This part carries the winding, core and 18 pins of a board-mounted transformer; 300,000 a year. Datum: centre of the winding axis, x along it, z towards the board.

- Core, entering along x: leg up to 15.2 mm across; window 32.5 mm across, 32.2 long; back 45 wide (y), 15.2 thick.
- Steel yokes, one per end, pull outward with 60 N, hooking at x = ±15.3. Arms: 47.8 apart inside, 15 wide, with 8 mm windows.
- Pins: 0.8 mm square, 1.05 over corners, x = ±17.78, nine at 5.08 pitch centred on y = 0, from z = 13.5 to 27. Each must resist 20 N.
- Board face: z = 22.5. Wraps take 3.5 mm of each pin, clear of it.
- Leads: 1.5 mm thick, pulling 3 N, which the solder joints must not feel.

Winding section: at least 190 mm². Hot spots 130 °C, pins dipped at 350 °C, UL 94 V-0. Mark the corner at negative x and y, visible from the side opposite the board.

The core's window and leg squeeze the spool from both sides, so its wall is only 0.82 to 0.95 mm. That leaves 215 mm² for wire between 32 mm flanges.

The pins stand over the core's back. A shelf bridges it there, and a second shelf and two posts close the frame, so each yoke catch sits on a post held at both ends. Blind holes of 0.9 mm grip the pins' corners and stop them at z = 13.5. Four feet reach z = 22.5, which is 4.5 mm beyond the pin bases.

Slots 2 mm wide pass the leads. Pegs of 1.4 mm ease their pull: 4.2 N at the longer peg's tip gives about 61 MPa. A full fin marks the corner.

I mould it in one shot from V-0 PBT with 30% glass. Two halves draw along the pins and two slides along the bore, so pegs and windows face outward and walls have half a degree of draft. Pin grip and lead pull after the dip need tests.

The model, in build123d:

```python
"""Body."""

from math import radians, sqrt, tan
from build123d import *

DRAFT = 0.5
SLOPE = tan(radians(DRAFT))
EDGE_R = 0.25  # on the edges that the wire bends over
PINS, PITCH, ROWS = 9, 5.08, 35.56
MOUTH_D = 1.25
PIN_BURIED, MOUTH_ANGLE = 4.5, 60  # blind holes, whose floors stop the pins and insulate them from the core
HOLE_D = 0.9
PIN_YS = [(i - (PINS - 1) / 2) * PITCH for i in range(PINS)]
BORE_D, TUBE_D, FLANGE_D = 15.5, 17.4, 32
LENGTH, WINDING = 31.9, 29.5
FLANGE_TAPER, ROOT_R = 0.12, 0.5
LEAD_IN = 0.3  # lifts the core's leg from the shelf into the bore
NOTCH_W, HORN_R = 9.5, 0.5
FRAME_X, POCKET_X, STEP_X, BASE_X, POST_X, END_X = 15.3, 16.5, 18.3, 19.5, 20.4, 25.1
BASE_Y, POCKET_Y, TRAY_Y, POST_Y, NARROW_Y, WIDE_Y = 21.9, 22.8, 23.1, 23.8, 24, 24.8
SHELF_Z, SLOT_Z, WALL_Z, BASE_Z, FOOT_Z = 9.5, 9.8, 16, 18, 22.5
WINDOW_W, WINDOW_H = 45.5, 15.9  # for the back of the ETD 44 core, 45 x 15.2 at most
SLOT_W, SLOT_R, BASE_CHAMFER, SIDE_CHAMFER = 2, 0.4, 0.5, 0.3
CORNER_R, TRAY_R = 1.5, 0.4
PEG_D, PEG_R, PEG_ROOT_R, PEGS = 1.4, 0.1, 0.2, ((WALL_Z, 23.2), (12.5, 22.1))  # z of the axis and x of the tip
FOOT_L, FOOT_T, FOOT_Y, HEEL = 2.4, 1.15, 23.9, 1.8
CATCH_L, CATCH_W, CATCH_Y, CATCH_LAND = 7.6, 1.2, 24.7, 0.25
RIB_Y, RIB_T, RIB_H, GUSSET_X = 7.25, 1, 3.8, 19.8
MARKS, MARK_DEPTH = ((19.9, -14, 5), (17.4, 0, 2.6), (19.9, 14, 5)), 0.1  # prints of the ejector pins (x, y, diameter)


def mirrored(points):
    """A whole outline from its half above the sketch's x axis."""
    return [*points, *((u, -v) for u, v in reversed(points))]


def upright(faces):
    return faces.filter_by(lambda face: abs(face.normal_at().Z) < SLOPE / 2)


def gaps(width, floor, count=1, radius=0):
    """Drafted gaps at the pins' pitch, seen along the tube. They open away from its axis."""
    flare = width / 2 + 2 * abs(floor) * SLOPE
    with BuildSketch(Plane.YZ) as row:
        with GridLocations(PITCH, 0, count, 1):
            Polygon((-width / 2, floor), (width / 2, floor), (flare, 3 * floor), (-flare, 3 * floor), align=None)
        if radius:
            fillet(row.vertices().group_by(Axis.Y)[0], radius)
    return row.sketch


def core_room(nose, end, width):
    """The room between the two shelves from x = nose to end, which opens outward."""
    with BuildPart() as room:
        with BuildSketch(Plane.XZ):
            Polygon(*mirrored([(x, WINDOW_H / 2 + (x - FRAME_X) * SLOPE) for x in (nose, end)]), align=None)
        extrude(amount=width / 2, both=True)
    return room.part


def half_spool():
    """Half the tube, with one flange. The bore widens toward its mouth and the flange thins toward its rim."""
    inner, outer, rim = WINDING / 2, LENGTH / 2, FLANGE_D / 2
    with BuildPart() as spool:
        with BuildSketch() as section:
            Polygon((0, BORE_D / 2), (outer, BORE_D / 2 + outer * SLOPE), (outer - FLANGE_TAPER, rim),
                    (inner + FLANGE_TAPER, rim), (inner, TUBE_D / 2), (0, TUBE_D / 2), align=None)
            fillet(section.vertices().sort_by_distance((inner, TUBE_D / 2, 0))[0], ROOT_R)
            chamfer(section.vertices().sort_by_distance((outer, BORE_D / 2, 0))[0], LEAD_IN)
        revolve(axis=Axis.X)
        # Notch between the horns, and wire slots on the side of the pins
        extrude(gaps(NOTCH_W, -SHELF_Z), amount=END_X, dir=(1, 0, 0), mode=Mode.SUBTRACT)
        fillet(spool.edges().filter_by(Axis.X).group_by(Axis.Z)[0], HORN_R)
        extrude(gaps(SLOT_W, SLOT_Z, PINS - 1, SLOT_R), amount=END_X, dir=(1, 0, 0), mode=Mode.SUBTRACT)
        cheek = spool.faces().filter_by(GeomType.CONE).sort_by(Axis.X)[1]
        fillet(cheek.edges(), EDGE_R)
    return spool.part


def end_frame():
    """Guides one core half and carries one row of pins."""
    with BuildPart() as frame:
        # Pin rail: a bar for the bases, a tray for the pegs, and a side wall with a pocket at each end
        with BuildSketch() as plan:
            Polygon(*mirrored([(FRAME_X, NARROW_Y), (STEP_X, NARROW_Y), (STEP_X, WIDE_Y), (END_X, WIDE_Y)]), align=None)
        extrude(amount=WALL_Z)
        with BuildSketch(Plane.XY.offset(SHELF_Z)):
            Polygon(*mirrored([(POCKET_X, POCKET_Y), (END_X, TRAY_Y)]), align=None)
        extrude(amount=WALL_Z, mode=Mode.SUBTRACT)
        with BuildSketch():
            Polygon(*mirrored([(FRAME_X, BASE_Y), (BASE_X, BASE_Y - (BASE_X - FRAME_X) * SLOPE)]), align=None)
        extrude(amount=BASE_Z)
        draft(upright(frame.faces()), Plane.XY, DRAFT)
        draft(frame.faces().filter_by(Plane.XY).group_by(Axis.Z)[1], Plane.YZ.offset(BASE_X), DRAFT)
        coves = frame.edges().filter_by_position(Axis.Z, SHELF_Z - TRAY_R, SHELF_Z + TRAY_R)
        fillet(coves.filter_by(lambda edge: abs(edge.center().Y) > POCKET_Y), TRAY_R)
        # Nine bases between eight wire slots
        chamfer(frame.edges().group_by(Axis.Z)[-1].sort_by(Axis.X)[-1], BASE_CHAMFER)
        extrude(gaps(SLOT_W, SLOT_Z, PINS - 1, SLOT_R), amount=END_X, dir=(1, 0, 0), mode=Mode.SUBTRACT)
        chamfer(frame.edges().group_by(Axis.Z)[-1].filter_by(lambda edge: edge.bounding_box().size.X > EDGE_R), SIDE_CHAMFER)
        crowns = frame.edges().filter_by_position(Axis.Z, WALL_Z + EDGE_R, BASE_Z)
        slots = frame.edges().filter_by_position(Axis.Z, SLOT_Z, WALL_Z).filter_by_position(Axis.Y, PIN_YS[0], PIN_YS[-1])
        fillet(crowns + slots.filter_by(lambda edge: edge.bounding_box().size.X < EDGE_R), EDGE_R)
        # Plain shelf, and the window with a post at each side
        with BuildPart() as shelf:
            extrude(plan.sketch, amount=SHELF_Z, dir=(0, 0, -1))
            draft(upright(shelf.faces()), -Plane.XY, DRAFT)
        with BuildPart(mode=Mode.SUBTRACT):
            add(core_room(FRAME_X - 1, END_X + 1, 3 * WIDE_Y))
            with BuildSketch():
                lean = (POST_X - FRAME_X) * SLOPE
                Polygon((FRAME_X, WINDOW_W / 2), (POST_X, WINDOW_W / 2 + lean), (POST_X, POST_Y - lean), (FRAME_X, POST_Y), align=None)
                mirror(about=Plane.XZ)
            extrude(amount=SHELF_Z, both=True, mode=Mode.SUBTRACT)
        # Rounded corners of the pin shelf, catches and feet
        with BuildPart(mode=Mode.SUBTRACT):
            with Locations((END_X - CORNER_R, WIDE_Y - CORNER_R, WINDOW_H / 2 + CORNER_R)):
                Box(CORNER_R, CORNER_R, CORNER_R, align=(Align.MIN, Align.MIN, Align.MAX))
                Sphere(CORNER_R * sqrt(2), mode=Mode.SUBTRACT)
            mirror(about=Plane.XZ)
        add([catch(), foot(), catch().mirror(Plane.XZ), foot().mirror(Plane.XZ)])
        # Two pegs on each base take the pull of the wire off the pin
        for z, tip in PEGS:
            with BuildPart(mode=Mode.PRIVATE) as peg:
                with BuildSketch(Plane((BASE_X - BASE_CHAMFER, 0, 0), x_dir=(0, 0, 1), z_dir=(1, 0, 0))):
                    Circle(PEG_D / 2)
                extrude(amount=tip - BASE_X + BASE_CHAMFER, taper=DRAFT)
                fillet(peg.edges().sort_by(Axis.X)[-1], PEG_R)
            with Locations([(0, y, z) for y in PIN_YS]):
                add(peg.part)
            fillet(frame.edges(Select.NEW), PEG_ROOT_R)
        # Pin holes with a lead-in, and the marks on the plain shelf
        with Locations([(ROWS / 2, y, BASE_Z) for y in PIN_YS]):
            CounterSinkHole(HOLE_D / 2, MOUTH_D / 2, PIN_BURIED, counter_sink_angle=MOUTH_ANGLE)
        for x, y, d in MARKS:
            with Locations((x, y, -SHELF_Z)):
                Cylinder(d / 2, 2 * MARK_DEPTH, mode=Mode.SUBTRACT)
    return frame.part


def catch():
    """The yoke rides up its ramp and hooks behind its square face."""
    with BuildPart() as wedge:
        with BuildSketch():
            root = (WINDOW_W / 2 + POST_Y) / 2
            Polygon((FRAME_X, root), (FRAME_X + CATCH_W, root), (FRAME_X + CATCH_W, POST_Y), (FRAME_X + CATCH_LAND, CATCH_Y), (FRAME_X, CATCH_Y), align=None)
        extrude(amount=CATCH_L / 2)
        draft(wedge.faces().sort_by(Axis.X)[0], Plane.XY, DRAFT)
        mirror(about=Plane.XY)
    return wedge.part


def foot():
    """Stands on the board and keeps the wire wraps clear of it."""
    toe = END_X - WALL_Z * SLOPE
    with BuildPart() as leg:
        with BuildSketch(Plane.XZ.offset(-FOOT_Y)):
            Polygon((toe - FOOT_L - HEEL, WALL_Z), (toe, WALL_Z), (toe, FOOT_Z), (toe - FOOT_L, FOOT_Z), (toe - FOOT_L, WALL_Z + HEEL), align=None)
        extrude(amount=FOOT_T / 2, both=True)
        draft(upright(leg.faces()), Plane.XY.offset(WALL_Z), DRAFT)
        fillet(leg.edges().group_by(Axis.Z)[-1], EDGE_R)
    return leg.part


def rib(toe, crest):
    """Braces a horn against the plain shelf: it reaches x = toe on the shelf and x = crest at its full height."""
    heel = (WINDING + LENGTH) / 4
    with BuildPart() as web:
        with BuildSketch(Plane.XZ):
            Polygon((heel, -SHELF_Z), (heel, -SHELF_Z - RIB_H), (crest, -SHELF_Z - RIB_H), (toe, -SHELF_Z), align=None)
        extrude(amount=RIB_T / 2, both=True)
        draft(web.faces().filter_by(Plane.XZ), -Plane.XY.offset(-SHELF_Z), DRAFT)
    return web.part


gusset = rib(GUSSET_X, LENGTH / 2 - FLANGE_TAPER)
fin = rib(END_X - SHELF_Z * SLOPE, END_X - (SHELF_Z + RIB_H) * SLOPE)  # marks the side of pin 1
fin = fillet(fin.edges().group_by(Axis.Z)[0].sort_by(Axis.X)[1:], EDGE_R)
with BuildPart() as body:
    add([half_spool(), end_frame()])
    mirror(about=Plane.YZ)
    with Locations(Pos(0, RIB_Y), Pos(0, -RIB_Y), Pos(0, RIB_Y) * Rot(0, 0, 180)):
        add(gusset)
    with Locations(Pos(0, -RIB_Y) * Rot(0, 0, 180)):
        add(fin)

result = body.part
```
